In a valve actuator, this shaft takes torque from a gear wheel and passes it to the output sector. Heights are in mm from the lower gear plate's top.

- Sector: 60 teeth, module 2, shifted -0.3 module, from 5 to 16.5 high, 73 mm between axes. Ratio 60 to 13.
- Wheel carried on the shaft: 21 mm plain bore, from 18 to 26. It must not slip.
- Flanged bronze bushes, 16 mm bore: from -14 to 2 and from 40 to 56.
- Worst torque: 127 Nm at the sector. With 0.93 passed by the mesh, that is 127 × 13/60 / 0.93 = 30 Nm here.
- Tooth loads: 2,250 N from the sector, 840 N from the wheel.
- Speed: just over one turn in 35 s, both ways.
- Closed box, greased for life, -20 to 50 °C.
- The yearly number is 3,000.

The ratio and the sector fix 13 teeth of module 2. Unshifted, fewer than 17 teeth would be undercut, so these are shifted outwards by 0.3 module. That gives 31.2 mm over the tips and 22.2 mm at the root.

Pinion and shaft are one piece, which saves a joint at the highest tooth load. Everything beside the teeth is thinner than their root, so the hob can run past: a 20 mm body and a 21.08 mm knurled seat. The wheel is pressed onto the knurl against the ends of the teeth. The teeth are 14 mm wide and overlap the sector on both sides.

If both tooth loads pull the same way, the lower bush takes (2,250 × 37.25 + 840 × 26) / 54 = 1,960 N. At the shoulder of the 15.95 mm journal that bends the shaft with 1,960 × 8 / 398 = 39 MPa. The shoulders leave 0.4 mm of end play.

42CrMo4 is turned, knurled and hobbed, nitrided against wear, and ground on the journals.

The part in FreeCAD (millimetres):

```python
"""Fifth pinion."""

from math import acos, cos, degrees, pi, radians, sin, tan

import FreeCAD as App
import Part
from FreeCAD import Vector

PLAY = 0.05
GAP = 42
PINION_TEETH = 13
SHIFT = 0.3
BACKLASH = 0.08
MODULES = (2, 1.25, 1, 1, 0.8, 0.6)
WHEEL_Z = ((5, 16.5), (18, 26), (27, 32), (33, 38), (27, 32), (33, 37))
PINION_Z = ((4, 18), (17, 27), (26, 33), (32, 38), (25, 33), (32, 38.5))
ARBORS = ((16, 20, 21), (6, 9, 10), (6, 9, 10))  # journal, body and knurled seat of the steel pinions
LARGE_BUSH, SMALL_BUSH = (16, 20, 16, 24, 2), (6, 10, 6, 14, 2)
END_PLAY = 0.4
KNURL = 0.08


def polar(r, angle):
    return Vector(r * cos(radians(angle)), r * sin(radians(angle)), 0)


SHOULDERS = (LARGE_BUSH[4], GAP - LARGE_BUSH[4] - END_PLAY)


def prism(outline, z0, z1):
    return outline.translated(Vector(0, 0, z0)).extrude(Vector(0, 0, z1 - z0))


def shaft(steps, edge=0.5):
    """Stepped shaft with chamfered ends."""
    z, parts = steps[0], []
    for d, top in steps[1:]:
        parts.append(Part.makeCylinder(d / 2, top - z, Vector(0, 0, z)))
        z = top
    body = parts[0].multiFuse(parts[1:]).removeSplitter()
    ends = [e for e in body.Edges
            if min(abs(e.CenterOfMass.z - steps[0]), abs(e.CenterOfMass.z - z)) < 1e-4]
    return body.makeChamfer(edge, ends)


def tip_diameter(stage, teeth):
    return MODULES[stage] * (teeth + 2 + 2 * (SHIFT if teeth == PINION_TEETH else -SHIFT))


def gear_outline(stage, teeth):
    """Involute teeth of 20 degrees, the first one on +x."""
    m, angle, shift = MODULES[stage], radians(20), SHIFT if teeth == PINION_TEETH else -SHIFT
    base, tip = m * teeth / 2 * cos(angle), tip_diameter(stage, teeth) / 2
    root = tip - 2.25 * m
    start = max(base, root)
    pitch = 360 / teeth

    def flank(r, side, middle):
        roll = acos(min(base / r, 1))
        half = (pi / 2 + 2 * shift * tan(angle) - BACKLASH / m) / teeth + tan(angle) - angle - tan(roll) + roll
        return polar(r, middle + side * degrees(half))

    edges = []
    for i in range(teeth):
        middle = i * pitch
        rising = [flank(r, -1, middle) for r in (start, (start + tip) / 2, tip)]
        falling = [flank(r, 1, middle) for r in (tip, (start + tip) / 2, start)]
        if start > root:
            edges.append(Part.LineSegment(flank(root, -1, middle), rising[0]).toShape())
        edges.append(Part.Arc(*rising).toShape())
        edges.append(Part.Arc(rising[-1], polar(tip, middle), falling[0]).toShape())
        edges.append(Part.Arc(*falling).toShape())
        if start > root:
            edges.append(Part.LineSegment(falling[-1], flank(root, 1, middle)).toShape())
        edges.append(Part.Arc(flank(root, 1, middle), polar(root, middle + pitch / 2),
                              flank(root, -1, middle + pitch)).toShape())
    return Part.Face(Part.Wire(edges))


def pinion_steps(stage):
    journal, body, seat = ARBORS[stage]
    reach = (SMALL_BUSH if stage else LARGE_BUSH)[2] - SHOULDERS[0]
    return (-reach, (journal - PLAY, SHOULDERS[0]), (body, PINION_Z[stage][1]),
            (seat + KNURL, WHEEL_Z[stage + 1][1]), (body, SHOULDERS[1]), (journal - PLAY, GAP + reach))


stage = 0

pinion = shaft(pinion_steps(stage))
pinion = pinion.fuse(prism(gear_outline(stage, PINION_TEETH), *PINION_Z[stage])).removeSplitter()

result = pinion
Part.show(result)
```
